A flask heater is a steel drum with a soft heated nest inside. This part covers the gap between the two and holds the nest's brim down. Take heights from the bench.

- The drum is 392.0 mm outside and ends at 307 mm. A bead round it offers a stop at 292 mm.
- The nest's brim is flat at 300 mm, from 309 to 336 mm in diameter. A felt strip, 12 × 12 mm when free, lies on it and must be kept squeezed to about 9 mm and hidden from the flask.
- Flasks up to 285 mm in diameter are lowered through by hand, with room to miss by 10 mm a side.
- Boiled-over liquid must find no open joint on top.
- The surface reaches about 55 °C and is wiped with ethanol.
- Make 1,000 a year without press tools.

One sheet piece can be cap, clamp and guard at once. I spin it from 0.91 mm DC01 steel in two chucks, first the skirt and then the lip. It is spot-welded to the drum and then powder-coated, so the top has no screws or open joint.

The top face lies at 310 mm. Its underside is then at 309.1 mm, and the strip over the brim is squeezed from 12 to 9.1 mm.

The skirt reaches down 18 mm to the stop at 292 mm and laps the drum by 15 mm, enough for the welds. It is 392.2 mm inside, 0.1 mm a side over the drum.

At the mouth a lip turns down almost to the brim and covers the strip. It leans inward to 312 mm at its edge, which leaves a 285 mm flask 13.5 mm a side. The corners have a 3 mm outer radius, which spins easily in this sheet and rounds the edge of the mouth.

The part in CadQuery (millimetres):

```python
"""Top ring."""

import math

import cadquery as cq

BODY_R, HEIGHT, SHEET, CORNER = 197.5, 310, 0.91, 3
MOUTH_R, SKIRT, LIP, LIP_EDGE = 158.5, 18, 10, 156
BASE_PLAY = 0.6
RING_PLAY = 0.1
SHELL_R = BODY_R - SHEET - BASE_PLAY
RING_R = SHELL_R + RING_PLAY + SHEET
BRIM_Z = HEIGHT - LIP
LIP_Z = BRIM_Z + SHEET / 2

# slope of the lip below the horizontal, and the centre of its bend
slope = math.atan2(HEIGHT - LIP_Z, MOUTH_R - LIP_EDGE)
sin, cos = math.sin(slope), math.cos(slope)
bend_x = MOUTH_R + CORNER * math.tan(slope / 2)
bend_z = HEIGHT - CORNER
inner = CORNER - SHEET

result = (
    cq.Workplane("XZ")
    # outer face, from the skirt to the lip
    .moveTo(RING_R, HEIGHT - SKIRT)
    .lineTo(RING_R, bend_z)
    .tangentArcPoint((RING_R - CORNER, HEIGHT), relative=False)
    .lineTo(bend_x, HEIGHT)
    .tangentArcPoint((bend_x - CORNER * sin, bend_z + CORNER * cos), relative=False)
    .lineTo(LIP_EDGE, LIP_Z)
    # inner face, back to the skirt
    .lineTo(LIP_EDGE + SHEET * sin, LIP_Z - SHEET * cos)
    .lineTo(bend_x - inner * sin, bend_z + inner * cos)
    .tangentArcPoint((bend_x, HEIGHT - SHEET), relative=False)
    .lineTo(RING_R - CORNER, HEIGHT - SHEET)
    .tangentArcPoint((RING_R - SHEET, bend_z), relative=False)
    .lineTo(RING_R - SHEET, HEIGHT - SKIRT)
    .close()
    .revolve(360, (0, 0, 0), (0, 1, 0))
)
```
